- Rear half of a toy's remote control, with the battery bay.
- Datum: the seam, at the remote's middle; x across, y up, depth backward, 24 at most.
- Front half: 76 wide; takes 2 mm screws from behind at (±33.2, -1) and (±20.3, 19.3). The circuit board is 1.6 in front of the seam.
- Two AA cells, 14.5 x 50.5 at most, side by side along x. Contact plates are 0.38 thick: at +x stand two, 8 wide, the lower one plus; at -x one bridge, 22.7 wide, joins both cells. Each has a 3 mm tail per cell, which goes forward through the roof; those at +x take the leads. Springs need 3.3. A reversed cell must not touch the plus plate; a right one's pip is at least 1.0 long.
- Door: 56 x 30.1 x 1.4, from y -15.3 up. Two tabs, 6 wide, at x ±15 hook 1.4 under that edge. An ear, 2.6 thick, has a captive M2 screw at y 17.3, with a thread 3 long; a brass insert, 3 x 4, receives it.
- Dropped often. 100,000 a year.

The cells set the size. With plates and springs they need a bay of 54.6 x 29.4, and its roof lies 1.8 behind the seam, which leaves the contacts' tails room under the board. The shell is 18 deep. ABS stands the drops, with 1.6 outer walls, a 1.2 bay wall and webs between them.

The plates slide in behind hooked ribs, so they need no screws. Two of these ribs stand 0.7 in front of the plus plate: a pip of 1.0 reaches it, and the flat end of a reversed cell doesn't.

The door's tabs hook behind a 1.4 skin. Their slots run through to the inside, so the mould's core forms them without slides. The insert lies 3.6 beyond the ear. The screw's 3 mm thread can therefore leave it completely before it meets the door. The insert's bore is 2.7, so that the knurl bites: in a bore of 3.0, as wide as the insert, nothing would hold it against the screw's pull.

The door's seat has square upper corners, rounded to 2, with 1.0 of outer wall beside them at the very back. If they were cut off, the bay's corners would stay open there by up to 1.0. The door's designer is asked for the same corners, rounded to 2, so that the door closes the bay.

Four wells sink the heads of the case screws, with 1.5 of plastic under each. Two grips and a nub shape the outline.

The door's ear is sunk into the nub, whose flanks are at least 1.2 thick beside it. If each flank lay 1.3 further in, it would be 0.7 at most, and at the back the ear's pocket would break through it by 0.1. A slot of 18 x 1.0, with its middle at y -17.2, cores the lower edge and leaves about 1.0 on both sides at the back. One of 10 x 1.8 at y -18 would leave 0.1 of outer wall there, and at its ends solid lumps almost 5 thick, which would sink.

The nub's two roots would still sink: between the bay and the screw's bore they are solid, and about 5 thick. A blind hole from the seam, 2 across and 13 deep, must core each of them at (±3.7, 16.6); it leaves at least 1.1 around it.

The model, in CadQuery:

```python
"""Remote bottom. The origin is the seam's middle; z points forward, so the back lies at -18."""

import cadquery as cq
from math import atan2, copysign, cos, radians, sin, tan

DRAFT = 1.0
BOSS_DRAFT = 0.6
SHUT_OFF = 3.5  # the lean of an opening's edge, where the halves of its mould shut on each other
CLEAR_D = 2.3
WELL_D = 4.3
WELL_BOSS_D = 6.4
WELL_FLOOR = 1.5
REMOTE_LOBE, REMOTE_WAIST = (18.4, -1.2, 19.6), (-16.2, 18.2)
REMOTE_BACK = 18.0
REMOTE_WALL = 1.6
REMOTE_SCREWS = [(33.2, -1), (-33.2, -1), (20.3, 19.3), (-20.3, 19.3)]
BAY_SIZE, BAY_Y, BAY_ROOF_Z, BAY_WALL, DOOR_T, DOOR_SCREW_Y = (54.6, 29.4), -0.6, -1.8, 1.2, 1.4, 17.3
DOOR_HEAD = (3.5, 1.3)
DOOR_NECK = (1.45, 5)
DOOR_EAR_D, DOOR_EAR_T, INSERT_D, INSERT_L = 5.6, 2.6, 3.0, 4  # M2 brass insert
INSERT_BORE_D = 2.7  # the insert's knurl bites into it
AA_D = 14.3
CONTACT_T = 0.38
CONTACT_W = 8
CONTACT_LOW = -4.0
CONTACT_LIP = 0.7
TAIL_W = 3
CONTACT_GUARD = 0.7  # the lips stand so far before the plate; the plus pip of an IEC R6 cell is 1.0 long at least
SIDES = (1, -1)


def polar(r, angle, at=(0, 0)):
    return at[0] + r * cos(radians(angle)), at[1] + r * sin(radians(angle))


def rect(u0, u1, v0, v1, r=0):
    return [(u0, v0, r), (u1, v0, r), (u1, v1, r), (u0, v1, r)]


def pad(at, size, r=None):
    """A rectangle about its middle; without r its ends are round."""
    return rect(at[0] - size[0] / 2, at[0] + size[0] / 2, at[1] - size[1] / 2, at[1] + size[1] / 2, min(size) / 2 if r is None else r)


def both(half):
    """A symmetric outline from the corners of one half."""
    return [*half, *((-c[0], *c[1:]) for c in reversed(half))]


def handed(corners, side):
    return [(side * c[0], *c[1:]) for c in corners]


def outline(corners, z, grow=0.0):
    """A closed wire at height z through corners (x, y, radius), set out by grow."""
    points = [cq.Vector(c[0], c[1], 0) for c in corners]
    way = copysign(1, sum(a.cross(b).z for a, b in zip(points, points[1:] + points[:1])))
    lift = cq.Vector(0, 0, z)
    runs = []
    for k, (point, corner) in enumerate(zip(points, corners)):
        before, after = (point - points[k - 1]).normalized(), (points[(k + 1) % len(points)] - point).normalized()
        turn = atan2(before.cross(after).z, before.dot(after))
        point = point + (before + after).normalized().cross(cq.Vector(0, 0, way)) * (grow / cos(turn / 2))
        r = max(corner[2] + grow * way * copysign(1, turn), 0.1) if len(corner) > 2 and corner[2] else 0
        reach = r * tan(abs(turn) / 2)
        middle = point
        if r:
            middle = point + (after - before).normalized() * (r / cos(turn / 2) - r)
        runs.append([p + lift for p in (point - before * reach, middle, point + after * reach)])
    edges = []
    for (start, middle, end), following in zip(runs, runs[1:] + runs[:1]):
        if (end - start).Length > 1e-6:
            edges.append(cq.Edge.makeThreePointArc(start, middle, end))
        if (following[0] - end).Length > 1e-6:
            edges.append(cq.Edge.makeLine(end, following[0]))
    return cq.Wire.assembleEdges(edges)


def lofted(*levels):
    """A straight-sided loft through levels of (corners, height, grow)."""
    return cq.Solid.makeLoft([outline(*level) for level in levels], True)


def block(corners, a, b, draft=0.0, grow=0.0):
    """An outline extruded from a to b; it widens toward b by the draft."""
    if not draft:
        return cq.Solid.extrudeLinear(outline(corners, a, grow), [], cq.Vector(0, 0, b - a))
    return lofted((corners, a, grow), (corners, b, grow + abs(b - a) * tan(radians(draft))))


def rod(at, d, a, b, draft):
    """A round boss, d across at a; it widens toward b by the draft."""
    return cq.Solid.makeCone(d / 2, d / 2 + abs(b - a) * tan(radians(draft)), abs(b - a), cq.Vector(at[0], at[1], a), cq.Vector(0, 0, b - a))


def spun(at, corners):
    """A profile of (radius, height) revolved about an upright axis."""
    return cq.Workplane("YZ", origin=(at[0], at[1], 0)).polyline(corners).close().revolve(360, (0, 0, 0), (0, 1, 0))


def well(at, a, b):
    """A screw's clearance hole through the floor at a, and the well for its head out to b."""
    way = copysign(1, b - a)
    floor = a + way * WELL_FLOOR
    return spun(at, [(0, a - way * 0.2), (CLEAR_D / 2, a - way * 0.2), (CLEAR_D / 2, floor), (WELL_D / 2, floor), (WELL_D / 2 + abs(b - floor) * tan(radians(BOSS_DRAFT)), b), (0, b)]).val()


def remote_outline(grips):
    """Two lobes, two horns and a waist; the rear shell adds the aerial's nub and the grips."""
    x, y, r = REMOTE_LOBE
    low, high = REMOTE_WAIST
    lobe = [(*polar(r / cos(radians(22.5)), angle, (x, y)), r) for angle in (-67.5, -22.5, 22.5)]
    horn = [(*polar(r / cos(radians(12)), 57, (x, y)), 2), (26.4, 23.5, 4), (15.4, 23.5, 4), (11.6, high - 0.8, 2)]
    if not grips:
        return both([(3.6, low, 4), (10.3, y - r, 12), *lobe, *horn, (4, high, 20)])
    return both([(5, y - r + 0.3, 8), (8.6, y - r + 0.8, 2), (12, y - r - 1.6, 4), (19, y - r - 1.6, 3), (21.3, y - r, 1.5), (*lobe[0][:2], 11), *lobe[1:], *horn, (5.4, high + 0.1, 0.6), (3.3, 23, 1.7)])


BAY = pad((0, BAY_Y), BAY_SIZE, 0.5)
CELL_ROWS = [BAY_Y - s * (AA_D / 2 + 0.2) for s in SIDES]  # the first ends in the plus contact
AA_Z = BAY_ROOF_Z - AA_D / 2 - 0.1
DOOR_TABS = [rect(x - 3, x + 3, BAY_Y - BAY_SIZE[1] / 2 - 2.4, BAY_Y - BAY_SIZE[1] / 2 + 0.2) for x in (-15, 15)]
DOOR = both([(BAY_SIZE[0] / 2 + 0.7, BAY_Y - BAY_SIZE[1] / 2, 1), (BAY_SIZE[0] / 2 + 0.7, BAY_Y + BAY_SIZE[1] / 2 + 0.7, 2),
             (DOOR_EAR_D / 2, BAY_Y + BAY_SIZE[1] / 2 + 0.7, 0.5), (DOOR_EAR_D / 2, DOOR_SCREW_Y + DOOR_EAR_D / 2, DOOR_EAR_D / 2)])
DOOR_EAR = both([(DOOR_EAR_D / 2, BAY_Y + BAY_SIZE[1] / 2 - 0.6), (DOOR_EAR_D / 2, DOOR_SCREW_Y + DOOR_EAR_D / 2, DOOR_EAR_D / 2)])
DOOR_HEAD_Z = DOOR_HEAD[1] + 0.1 - REMOTE_BACK
INSERT_Z = DOOR_HEAD_Z + DOOR_NECK[1] - 0.2
BAY_WEBS = [rect(-1, 12.6, 14, 30), rect(17.4, 23.2, 14, 19.3), rect(26, 32, 13, 19), rect(28, 33, -3.4, 1.4), rect(24.8, 32, -22, -15), rect(-1, 11.2, -24, -15)]  # tie the bay to walls and wells


def door_tab_slots():
    return [block(tab, DOOR_T - REMOTE_BACK, BAY_ROOF_Z + BAY_WALL, SHUT_OFF, 0.2) for tab in DOOR_TABS]


def contact_tail_holes():
    return [block(handed(rect(BAY_SIZE[0] / 2 - 1.2, BAY_SIZE[0] / 2, y - TAIL_W / 2 - 0.1, y + TAIL_W / 2 + 0.1), s), BAY_ROOF_Z - 0.5, 1) for s in SIDES for y in CELL_ROWS]


def contact_guide(side, y, way):
    """A hooked rib along one edge of a contact plate. A cell's plus pip reaches the plate between two of them, its flat end doesn't."""
    wall, edge = BAY_SIZE[0] / 2, y + way * (CONTACT_W / 2 + 0.1)
    slot, lip = wall - CONTACT_T - 0.08, wall - CONTACT_T - CONTACT_GUARD
    hook = [(wall + 0.5, edge), (slot, edge), (slot, edge - way * CONTACT_LIP), (lip, edge - way * CONTACT_LIP), (lip, edge + way * 1.2), (wall + 0.5, edge + way * 1.2)]
    return block(handed(hook, side), BAY_ROOF_Z, AA_Z + CONTACT_LOW + 1.5, -0.55)


def door_screw_bore():
    """The insert lies so deep that the screw's thread can be drawn right out of it before it meets the door."""
    ear, r, end = DOOR_EAR_T - REMOTE_BACK, INSERT_D / 2, INSERT_Z + INSERT_L
    stepped = spun((0, DOOR_SCREW_Y), [(0, ear), (r + 0.2, ear), (r + 0.15, INSERT_Z - 0.3), (INSERT_BORE_D / 2, INSERT_Z), (INSERT_BORE_D / 2, end), (1.1, end), (1, BAY_ROOF_Z), (0, BAY_ROOF_Z)])
    return stepped.union(block(DOOR_EAR, ear, -REMOTE_BACK, grow=0.15)).val()


def make_remote_bottom():
    back, inside, seat = -REMOTE_BACK, REMOTE_WALL - REMOTE_BACK, DOOR_T - REMOTE_BACK
    edge, room_edge = remote_outline(True), remote_outline(False)

    bay_walls = [block(BAY, BAY_ROOF_Z + BAY_WALL, back, BOSS_DRAFT, BAY_WALL), *(rod(at, WELL_BOSS_D, 0, back, BOSS_DRAFT) for at in REMOTE_SCREWS)]
    webs = [block(handed(web, s), BAY_ROOF_Z + BAY_WALL, back, BOSS_DRAFT) for web in BAY_WEBS for s in SIDES]
    room = (
        cq.Workplane(obj=lofted((room_edge, 0, -REMOTE_WALL), (room_edge, inside + 1, -REMOTE_WALL - 0.4), (room_edge, inside, -REMOTE_WALL - 0.9)))
        .cut(cq.Workplane().newObject(bay_walls))
        .cut(cq.Workplane().newObject(webs))
    )

    bay = [block(BAY, BAY_ROOF_Z, back, BOSS_DRAFT), block(DOOR, seat, back - 1, grow=0.15)]  # bay for two AA cells
    guides = [contact_guide(s, y, way) for y, outward in zip(CELL_ROWS, (-1, 1)) for s, way in ((1, 1), (1, -1), (-1, outward))]
    holes = [*door_tab_slots(), *contact_tail_holes(), door_screw_bore(), *(well(at, 0, back) for at in REMOTE_SCREWS)]
    return (
        cq.Workplane(obj=lofted((edge, 0, 0), (edge, back + 1.6, -0.43), (edge, back + 0.45, -0.75), (edge, back, -1.2)))
        .cut(room)
        .cut(cq.Workplane().newObject(bay))
        .union(cq.Workplane().newObject(guides))
        .cut(cq.Workplane().newObject(holes))
        .cut(cq.Workplane(obj=block(pad((0, -17.2), (18, 1.0)), BAY_ROOF_Z, back, DRAFT)))  # cored
    )


result = make_remote_bottom()
```
